- Carries a robot's head on its neck and leads two sensor cables up into it.
- Datum: on the neck's flat top, midway across and 22 ahead of its rear edge; forward, across, up.
- Neck top: from 22 behind to 31 ahead, 46 wide. It has pilot holes for 2.9 mm plastics screws at (-15, 0), (0, ±16) and (24, 0), and an 11 mm cable hole at (4, 0).
- Head pillars: two feet, 21 mm long and 12 wide, centred at (51, ±36.5), 24 up. Each has a socket 17 x 8 mm, 3 deep, M3 clearance holes 5.3 ahead of and behind its centre, and a cable hole between them.
- Cables: 1.6 mm, one to each pillar.
- A trim ring is bonded in front, with its back on the plane 62.5 ahead.
- Load: the head, about 1 kg, while walking. It reaches from 72 behind to 89 ahead. The robot is never lifted by it.
- 4,000 a year. The head must come off for service.

The head sits over the neck, but its two feet stand ahead of it and wide apart, so the jaw is a cantilever that forks. I mould it in PA6-GF30 for stiffness: a shallow tray, 9 mm high with 3 mm walls, and two hollow horns that sweep out and up to the pillars. Three ribs on each side, 2.2 mm thick, stiffen the tray; one of them ties the neck's screw on that side, at (0, ±16), to the horn.

Each horn ends in a spigot, 17 x 8 mm and 3 high, which locates the pillar and takes side loads. The M3 screws only hold it down. They go into brass inserts, because the head comes off for service. The hollow stops 6.5 mm under the joint and leaves solid plastic round the inserts.

The neck's screws sit in wells with 4 mm floors. A channel, 8 mm wide and 4 high, lets the cables cross under the ribs to the hole in each horn. From the neck's front edge, 31 ahead, the tray is open below, and nothing in its own shape holds the cables in it there. So I ask for a cover, as a piece of its own: flat black ABS sheet, 1 mm thick, from 31.5 to 61.5 ahead, 79 mm wide at its rear edge and 86 from 38 ahead on, with its front corners rounded to 4 mm. It clears the neck by 0.5 mm and the trim ring's back by 1. The tray's walls and ribs end level, and the cover is stuck under them with thin double-sided tape once the cables are in. It peels off when a cable has to be changed.

The model, in build123d:

```python
"""Jaw."""

import math
from dataclasses import dataclass, field
from functools import partial
from build123d import *
from build123d.topology import SkipClean

Y = Vector(0, 1, 0)
Z = Vector(0, 0, 1)


def spot(at, z=Z, x=None):
    """A place with its Z along z."""
    return Plane(at, x_dir=x, z_dir=z).location


PITCH = {2: 0.4, 2.5: 0.45, 3: 0.5, 4: 0.7, 5: 0.8, 6: 1}
CLEAR = {2: 2.4, 2.5: 2.9, 3: 3.4, 4: 4.5, 5: 5.5, 6: 6.6}
CAP_HEAD = {2: 3.8, 2.5: 4.5, 3: 5.5, 4: 7, 5: 8.5, 6: 10}
POINT = 0.18  # a 140 degree drill's point, in diameters


def core_size(d):
    return round(d - PITCH[d], 2)


def spun(profile, place=Location()):
    """The solid of a profile (r, z) about the Z of a place."""
    outline = Wire.make_polygon([(r, 0, z) for r, z in profile])
    return Solid.revolve(Face(outline), 360, Axis.Z).moved(place)


def tool_shape(c):
    """What a machined feature takes away."""
    r, deep = c.d / 2, c.depth
    if c.kind == "sink":
        profile = [(0, -1.5), (r + 1.5, -1.5), (0, r)]
    elif c.kind == "tap":
        core, end = core_size(c.d) / 2, deep + 2.5 * PITCH[c.d]
        profile = [(0, 0), (r, 0), (r, deep), (core, deep), (core, end), (0, end + 2 * core * POINT)]
    else:
        profile = [(0, 0), (r, 0), (r, deep), (0, deep + (c.d * POINT if c.kind in ("drill", "ream") else 0))]
    return spun(profile, spot(c.at, c.along))


def machine(cuts):
    """Takes machined features out of the part being built."""
    if cuts:
        add([tool_shape(c) for c in cuts], mode=Mode.SUBTRACT, clean=False)


DRAFT = math.tan(math.radians(1.6))  # upright walls lean by it


def feature(build):
    """A body that is named by its sizes now and built when its piece is made."""
    return lambda *sizes, **more: partial(build, *sizes, **more)


def evenly(rows):
    """Rows at even steps, on curves that pass through the given ones and never overshoot them."""
    steps = [math.hypot(b[0] - a[0], max(abs(v - u) for u, v in zip(a[1:4], b[1:4]))) for a, b in zip(rows, rows[1:])]
    rates = [[(v - u) / h for u, v in zip(a, b)] for a, b, h in zip(rows, rows[1:], steps)]
    slopes = [rates[0], *([2 * p * q / (p + q) if p * q > 0 else 0 for p, q in zip(a, b)] for a, b in zip(rates, rates[1:])), rates[-1]]
    out, count = [], min(max(round(sum(steps) / 9), len(rows) + 2, 8), 34)
    for i in range(count):
        s, k = i * sum(steps) / (count - 1), 0
        while k < len(steps) - 1 and s > steps[k]:
            s, k = s - steps[k], k + 1
        t, h = s / steps[k], steps[k]
        out.append([(1 + 2 * t) * (1 - t) ** 2 * a + t * (1 - t) ** 2 * h * p + t * t * (3 - 2 * t) * b + t * t * (t - 1) * h * q for a, b, p, q in zip(rows[k], rows[k + 1], slopes[k], slopes[k + 1])])
    return out


@feature
def post(x, y, r, low, high, edge=0, grows=False, draft=DRAFT):
    """An upright cone of radius r at low that narrows by the draft (or grows), with a round edge at its top."""
    top = r + (high - low) * draft * (1 if grows else -1)
    cone = spun([(0, low), (r, low), (top, high), (0, high)], Pos(x, y))
    return cone.fillet(edge, cone.edges().group_by(Axis.Z)[-1]) if edge else cone


def outline_edges(corners, z, inset=0):
    """The arcs and lines of a closed outline through corners (x, y, radius), anticlockwise, moved inward by inset."""
    points, edges = [Vector(c[0], c[1], z) for c in corners], []
    for before, here, after, c in zip(points[-1:] + points[:-1], points, points[1:] + points[:1], corners):
        a, b = (before - here).normalized(), (after - here).normalized()
        half, convex = math.radians(a.get_angle(b)) / 2, math.copysign(1, b.cross(a).Z)
        middle, r = (a + b).normalized(), max(c[2] - convex * inset, 0.3)
        here += middle * (convex * inset / math.sin(half))
        edges.append((here + a * (r / math.tan(half)), here + middle * (r / math.sin(half) - r), here + b * (r / math.tan(half))))
    return [e for one, other in zip(edges, edges[1:] + edges[:1]) for e in (Edge.make_three_point_arc(*one), Edge.make_line(one[2], other[0]))]


def rounded_outline(corners, z, inset=0):
    return Wire(outline_edges(corners, z, inset))


@feature
def stack(*layers, smooth=False):
    """A loft through outlines, each (corners, height, inset)."""
    return Solid.make_loft([rounded_outline(*layer) for layer in layers], ruled=not smooth)


def block(corners, low, high, grows=False):
    """An outline raised from low to high, narrowing by the draft (or growing)."""
    return stack((corners, low, 0), (corners, high, (high - low) * DRAFT * (-1 if grows else 1)))


def oblong(x0, x1, y0, y1, r=1):
    return [(x0, y0, r), (x1, y0, r), (x1, y1, r), (x0, y1, r)]


def both_sides(half):
    """An outline that is symmetric about X, from its corners at negative y, in rising x."""
    return half + [(x, -y, r) for x, y, r in half[::-1] if y]


@feature
def web(start, end, thick, low=-1):
    """A rib between two points of the plan, from the height low to the roof."""
    run = Vector(end) - Vector(start)
    return block(oblong(0, run.length, -thick / 2, thick / 2, 0.6), low, 70, grows=True)().moved(spot(start, Z, run))


@feature
def channel(at, along, start, end, wide, high):
    """A way along an axis, from the parting up to the height high."""
    return block(oblong(start, end, -wide, wide, 1.5), -0.35, high)().moved(spot(at, Z, along))


@dataclass
class Shell:
    """A die casting or moulding, by the bodies that form it, and what is machined afterwards."""
    outer: list = field(default_factory=list)  # stands on the parting
    room: list = field(default_factory=list)  # the hollow that the core forms
    lugs: list = field(default_factory=list)  # bosses and ribs that stand in the hollow
    ways: list = field(default_factory=list)  # openings and rough seats that the core forms
    dents: list = field(default_factory=list)  # recesses that the cavity forms
    cuts: list = field(default_factory=list)


def built(features):
    return [f() for f in features]


def room_of(shell):
    """The hollow, with the bosses and ribs left standing in it."""
    rooms = built(shell.room)
    with SkipClean():
        room = rooms[0].fuse(*rooms[1:]) if rooms[1:] else rooms[0]
        return list((room.cut(*built(shell.lugs)) if shell.lugs else room).solids())


MADE_SHELLS = {}
COVER_WALL = 2.2
HEAD_ROOM = 0.35
HIGH = 70  # above the whole part
TAPPING = 2.9


def well(shell, x, y, d, foot, floor=COVER_WALL):
    """A sunk boss for a screw from outside, which stands on what lies at the height foot."""
    r = CAP_HEAD.get(d, 5.5) / 2 + HEAD_ROOM
    shell.lugs.append(post(x, y, r + 1.5, foot or -1, HIGH + 20, grows=True))
    shell.dents.append(post(x, y, r, foot + floor, HIGH + 20, grows=True))
    shell.ways.append(post(x, y, CLEAR.get(d, 3.3) / 2 + 0.05, foot - 0.3, foot + floor + 0.3))


NECK_TOP = 385
JAW_THICK = 9
PILLAR_JOINT = 409
JAW_SCREWS = ((-15, 0), (0, 16), (0, -16), (24, 0))
PILLAR = (51, 36.5, 10.5, 6)  # its foot: forward, out, half length, half width
PILLAR_SCREWS = [(PILLAR[0] + x, y * PILLAR[1]) for y in (1, -1) for x in (-5.3, 5.3)]  # M3, into brass inserts; each pillar's lead runs between its two
PILLAR_SPIGOT = (2, 3)
PILLAR_WAY = 3.4
INSERT = (4, 6)
JAW_WALL, JAW_FLOOR = 3, 4
PILLAR_FOOT = (*(v for x, y in ((-1, -1), (1, -1), (1, 1), (-1, 1)) for v in (PILLAR[0] + x * PILLAR[2], PILLAR[1] + y * PILLAR[3])), 4.5)
HORN = [(0, -16, 14, 62.5, 1, 62.5, 43.4, 38, 43.4, 4.5), (8, 0, 19, 62.2, 6, 62.2, 43.1, 38.8, 43.1, 4.5), (12, 23, 24.5, 62, 15, 62, 43, 39.2, 43, 4.5), (17, 36, 28.8, 61.8, 25, 61.8, 42.8, 39.8, 42.8, 4.5),
        (PILLAR_JOINT - NECK_TOP, *PILLAR_FOOT)]


def pillar_outline(y, sizes=PILLAR_FOOT):
    return [(forward, y * out, sizes[-1]) for forward, out in zip(sizes[:-1:2], sizes[1::2])][::y]


def swept(sections, y, wall=0, lower=0, short=0):
    """A horn or a pillar. With wall: the room in it, which lies so much lower and ends so far short."""
    last = sections[-1][0]
    return stack(*((pillar_outline(y, sizes), z - lower - (short - lower) * (z / last) ** 4, wall) for z, *sizes in evenly(sections)), smooth=True)


JAW_PLAN = both_sides([(-22, -20, 9), (2, -23, 30), (61, -36, 6)])
JAW_RIBS = [((-20, 8.5), (60, 8.5)), ((30, 8.5), (30, 38)), ((0, 16), (42, 28))]  # on each side


def jaw():
    high, roof = PILLAR_JOINT - NECK_TOP, JAW_THICK - JAW_WALL
    shell = Shell([stack((JAW_PLAN, 0, 0), (JAW_PLAN, JAW_THICK - 2, 1), (JAW_PLAN, JAW_THICK, 3))], [stack((JAW_PLAN, -0.5, JAW_WALL), (JAW_PLAN, roof - 1.5, JAW_WALL + 0.6), (JAW_PLAN, roof, JAW_WALL + 2.1))])
    top = high + PILLAR_SPIGOT[1]
    for y in (1, -1):
        shell.outer += [swept(HORN, y), stack((pillar_outline(y), high - 1, PILLAR_SPIGOT[0]), (pillar_outline(y), top, PILLAR_SPIGOT[0] + 0.1))]
        shell.room.append(swept(HORN, y, JAW_WALL - 0.4, 1.5, 6.5))
        shell.ways.append(post(PILLAR[0], y * PILLAR[1], PILLAR_WAY / 2 + 0.2, high - 7, top + 1))
        shell.lugs += [web((x0, y * y0), (x1, y * y1), 2.2) for (x0, y0), (x1, y1) in JAW_RIBS]
    shell.ways.append(channel((PILLAR[0], 0, 0), Y, -13, 13, 4, 4))  # the leads pass under the ribs; a flat cover, stuck under the tray ahead of the neck, keeps them in
    shell.dents += [post(x, y, INSERT[0] / 2, top - INSERT[1] - 1, top + 1, grows=True, draft=0) for x, y in PILLAR_SCREWS]
    for x, y in JAW_SCREWS:
        well(shell, x, y, TAPPING, 0, JAW_FLOOR)
    return shell


JAW = jaw()
shell = JAW
mirrored = False

if id(shell) not in MADE_SHELLS:
    outer, room, ways, dents = built(shell.outer), shell.room and room_of(shell), built(shell.ways), built(shell.dents)
    with BuildPart() as piece, SkipClean():
        add(outer, clean=False)
        for hollows in filter(None, (room, ways, dents)):
            add(hollows, mode=Mode.SUBTRACT, clean=False)
        machine(shell.cuts)
    MADE_SHELLS[id(shell)] = piece.part

result = MADE_SHELLS[id(shell)].mirror(Plane.XZ) if mirrored else MADE_SHELLS[id(shell)]
```
